Welding current must not find a way back through the robot's earthed beam. The beam stands on two aluminium feet that are in contact with the rail, so something has to part them and still carry the clamping load.

Datum is the centre of the foot's top. That top is 84 mm long and 39.5 wide, but a 16.4 mm groove along its length leaves only two lands. Four M6 screws at 62 x 28 mm spacing pull the foot to the beam's flat underside, with about 5 kN each. Each runs in an insulating bush 8 mm outside, which reaches 1.4 mm below the beam. Behind the foot, an earthed sheet edge lies 45 mm from the centre. The joint must stay tight in wet, dusty conditions and must not creep. We use 80 a year.

What matters is insulation that stays stiff under bolts. Rubber or soft plastic would creep and loosen the screws; phenolic laminate does not to any degree that matters here.

The two lands less the holes give about 1730 mm². Four screws at 5 kN press with 20,000 / 1730 ≈ 12 MPa, far below what laminate takes. A 3 mm sheet leaves room for the bushes' 1.4 mm with space to spare above the foot.

The pad is 45.5 mm wide, so it stands 3 mm past the foot on both long sides and lengthens the path that wet dirt could bridge. It keeps to the foot's 84 mm length, 3 mm clear of the sheet edge behind. Four 8.2 mm holes pass the bushes, and the corners are rounded to 3 mm. It is drilled and milled from sheet, with no tooling.

The part in CadQuery (millimetres):

```python
"""Foot pad."""

import cadquery as cq

FOOT_T = 39.5
FOOT_W = 84
FOOT_SCREWS = (31, 14)
FOOT_PAD_T = 3
FOOT_BUSH_HOLE = 8.2

result = (
    cq.Workplane("XY")
    .rect(FOOT_W, FOOT_T + 2 * FOOT_PAD_T)
    .extrude(FOOT_PAD_T)
    .edges("|Z")
    .fillet(3)
    .faces(">Z")
    .workplane(origin=(0, 0, FOOT_PAD_T))
    .rarray(2 * FOOT_SCREWS[0], 2 * FOOT_SCREWS[1], 2, 2)
    .hole(FOOT_BUSH_HOLE)
)
```
